Second shaft of a toy car's reduction gearbox: one piece takes the motor's drive and passes it on, slowing it 4:1 on each side. Axial places are from the car's mid-plane.

- It turns on a fixed 2 mm steel pin, between thrust faces at −6.2 and +1.4.
- Input: nylon pinion, 10 teeth, module 0.5, shift +0.35, from −6.4 to −2.4, centre 12.5 mm away.
- Output: nylon wheel, 40 teeth, module 0.5, shift −0.35, from −2.2 to +0.8, centre 12.5 mm away on the opposite side.
- A fixed boss 3.9 mm across stands round the output wheel's axis below −2.7.
- About 1,100 rpm at most, both ways, greased. A shove on the car puts 14 N on the output teeth.
- 50,000 a year, with no fitting by hand.

Both ratios are 4:1 on 12.5 mm centres, so the piece is a 40-tooth wheel and a 10-tooth pinion of module 0.5, moulded as one. The wheel has shift −0.35 and the pinion +0.35, to suit their partners.

The wheel is 3 mm wide, from −6 to −3, which leaves 0.8 mm to the output wheel beside it. Its tips are 20.6 mm across and pass the fixed boss with about 0.2 mm. The pinion runs on to +1.2 and covers the output wheel's full 3 mm, so all of that width carries the 14 N. End float is 0.4 mm in all.

Acetal runs well on steel and against nylon, so the bore needs no bush. It is 2.1 mm for the 2 mm pin.

For injection moulding the wheel is thinned to a central web of 1.5 mm between rim and hub. The web lies in the middle of the width, so the rim shrinks evenly and the teeth stay straight.

The model, in FreeCAD:

```python
"""First gear."""

import FreeCAD as App
import Part
from FreeCAD import Vector
from math import acos, cos, degrees, pi, radians, sin, tan

MODULE = 0.5
PINION_TEETH, WHEEL_TEETH = 10, 40
SHIFT, BACKLASH, ROOT_ROUND = 0.35, 0.2, 0.3  # in modules
FACE_WIDTH = 3
WHEEL_GAP = 0.8
GEAR_END = 6
FIRST_WHEEL = (-GEAR_END, FACE_WIDTH - GEAR_END)
SECOND_WHEEL = (FIRST_WHEEL[1] + WHEEL_GAP, FIRST_WHEEL[1] + WHEEL_GAP + FACE_WIDTH)
PIN_D = 2
GEAR_BORE_D = PIN_D + 0.1


def prism(face, z0, z1):
    return face.translated(Vector(0, 0, z0)).extrude(Vector(0, 0, z1 - z0))


def boss(d, z0, z1):
    """A round boss or hole, d across."""
    return Part.makeCylinder(d / 2, z1 - z0, Vector(0, 0, z0))


def polar(r, angle):
    return Vector(r * cos(radians(angle)), r * sin(radians(angle)), 0)


def line(p, q):
    return Part.LineSegment(p, q).toShape()


def arc(p, q, r):
    return Part.Arc(p, q, r).toShape()


def rounded_corner(before, corner, after, radius):
    """Start, middle and end of the arc that rounds a corner."""
    u, v = (before - corner).normalize(), (after - corner).normalize()
    half_angle = u.getAngle(v) / 2
    setback = radius / tan(half_angle)
    middle = corner + (u + v).normalize() * (radius / sin(half_angle) - radius)
    return corner + u * setback, middle, corner + v * setback


def gear_outline(module, teeth, shift, phase=0):
    """Involute teeth of 20 degrees with round roots; phase in tooth pitches."""
    pressure, r = radians(20), module * teeth / 2
    base, tip, root = r * cos(pressure), r + module * (1 + shift) - 0.02, r - module * (1.3 - shift)
    involute = lambda a: tan(a) - a
    half_at_base = module * (pi / 2 + 2 * shift * tan(pressure) - BACKLASH / 2) / (2 * r) + involute(pressure)
    half = lambda at: degrees(half_at_base - involute(acos(min(base / at, 1))))
    edges = []
    for k in range(teeth):
        a, b = 360 * (k + phase) / teeth, 360 * (k + 1 + phase) / teeth
        rising = [polar(at, a - half(at)) for at in (base, (base + tip) / 2, tip)]
        falling = [polar(at, a + half(at)) for at in (tip, (base + tip) / 2, base)]
        next_tooth = polar(base, b - half(base))
        root_a, root_b = polar(root, a + half(base)), polar(root, b - half(base))
        round_a = rounded_corner(falling[2], root_a, root_b, ROOT_ROUND * module)
        round_b = rounded_corner(root_a, root_b, next_tooth, ROOT_ROUND * module)
        edges += [
            arc(*rising),
            line(rising[2], falling[0]),
            arc(*falling),
            line(falling[2], round_a[0]),
            arc(*round_a),
            line(round_a[2], round_b[0]),
            arc(*round_b),
            line(round_b[2], next_tooth),
        ]
    return Part.Face(Part.Wire(edges))


def pinion_teeth(module, z0, z1):
    return prism(gear_outline(module, PINION_TEETH, SHIFT, 0.5), z0, z1)


def toothed_wheel(module, span, hub_d):
    """A rim on a thin central web."""
    (z0, z1), middle, rim_d = span, sum(span) / 2, module * (WHEEL_TEETH - 9)
    wheel = prism(gear_outline(module, WHEEL_TEETH, -SHIFT), z0, z1)
    for a, b in ((z0 - 0.5, middle - 0.75), (middle + 0.75, z1 + 0.5)):
        wheel = wheel.cut(boss(rim_d, a, b).cut(boss(hub_d, z0 - 1, z1 + 1)))
    return wheel


FIRST_GEAR_TOP = SECOND_WHEEL[1] + 0.4

gear = toothed_wheel(MODULE, FIRST_WHEEL, 6.8).fuse(pinion_teeth(MODULE, FIRST_WHEEL[1], FIRST_GEAR_TOP))
gear = gear.cut(boss(GEAR_BORE_D, -8, 8)).removeSplitter()

result = gear
Part.show(result)
```
